Two anchored vacuum ports shift against each other, and this gas-tight part takes up the movement between two rigid necks.

- Necks: 304L, 110 mm outside, 100 mm bore, end faces at 0 and 173 mm.
- Each neck has an inner seat 4.5 mm long: 100.5 mm across at its mouth, with a 0.5 mm lip radius, widening by 3° a side to 100.9 mm at its floor.
- Under vacuum, with one bar outside: 15 mm shorter, 8 mm longer or 12° of bend each way, one at a time, springing back, 2,000 times.
- Shortening by 5 mm takes at most 100 N.
- Clear bore at least 90 mm; outside at most 130 mm.
- Pull on the ports at most 1,200 N.
- Bake-out at 180 °C, very little outgassing, and no pocket open to the vacuum at the joints.
- 1,000 a year.

Bake-out and outgassing call for metal, and the necks for 304L. I hydroform a seam-welded tube of 0.15 mm strip, because forming avoids dozens of ring seams between discs.

Twenty folds at 8.7 mm pitch share the travel, so a 15 mm squeeze moves each by 0.75 mm. The folds run from 100 mm inside to 118 mm outside. With the wall thinned to 0.144 mm, a strip estimate gives 7.1 N/mm, or 36 N for 5 mm. Strip of 0.3 mm would need eight times that. The mean diameter of 109 mm gives 945 N of vacuum pull, and 8 mm of stretch adds 57 N.

Crests and roots are fully round, to avoid sharp bends. Each end has a 4 mm cuff, expanded at 3° to lie in its seat and welded at its edge from inside. The edge is 6 mm from the first flank, where less bending reaches the weld. Fatigue life is still to be tested.

CAD program (CadQuery, mm):

```python
"""Bellows. At its free length, with the cuffs as expanded; z = 0 lies one pitch before the first crest.

The first neck's end face, the brief's 0, is at z = 4.85.
"""

import math

import cadquery as cq

BORE = 100
BELLOWS_D = 118
FOLDS = 20
PITCH = 8.7
CREST_R = 2.4  # outside; the flanks are parallel, so the gaps are narrower than the crests
PLY = 0.15
WALL = 0.96 * PLY  # thinned by the bulge
CUFF_L = 4  # straight, beyond the end root's round
CUFF_PLAY = 0.2  # on the diameter: the cuff slides in freely, and is then expanded onto the seat
SEAT_TAPER = 3  # degrees of undercut: the expanded cuff holds the neck, without tacks, for welding

crest_r = CREST_R - WALL / 2  # all at mid wall
root_r = PITCH / 2 - crest_r
flank_l = (BELLOWS_D - BORE - PITCH) / 2 - WALL
lifts = [CUFF_PLAY / 2, *[0] * (FOLDS - 1), CUFF_PLAY / 2]  # the end roots are expanded with the cuffs
roots = [((BORE + WALL) / 2 + lift, (n + 0.5) * PITCH) for n, lift in enumerate(lifts)]
crest_x = (BORE + WALL) / 2 + root_r + flank_l  # centre of the crest rounds
taper = math.radians(SEAT_TAPER)

# up the outside of the wall, round the top cuff, down the inside and round the bottom cuff
profile = cq.Workplane("XZ").moveTo(roots[0][0] + WALL / 2, roots[0][1])
for side, way, path in ((WALL / 2, 1, roots), (-WALL / 2, -1, roots[::-1])):
    root_arc = root_r - side
    crest_arc = crest_r + side
    bend = root_arc * math.sqrt(0.5)

    x, z = path[0]
    profile = profile.threePointArc(
        (x + root_r - bend, z + way * bend), (x + root_r, z + way * root_arc)
    )
    for x, z in path[1:]:
        crest_z = z - way * PITCH / 2
        profile = (
            profile.lineTo(crest_x, crest_z - way * crest_arc)
            .threePointArc((crest_x + crest_arc, crest_z), (crest_x, crest_z + way * crest_arc))
            .lineTo(x + root_r, z - way * root_arc)
        )
        if (x, z) != path[-1]:
            profile = profile.threePointArc((x + side, z), (x + root_r, z + way * root_arc))
    profile = profile.threePointArc((x + root_r - bend, z - way * bend), (x + side, z))

    for s in (side, -side):
        profile = profile.lineTo(
            x + CUFF_L * math.sin(taper) + s * math.cos(taper),
            z + way * (CUFF_L * math.cos(taper) - s * math.sin(taper)),
        )
    profile = profile.lineTo(x - side, z)

result = profile.close().revolve(360, (0, 0, 0), (0, 1, 0))
```
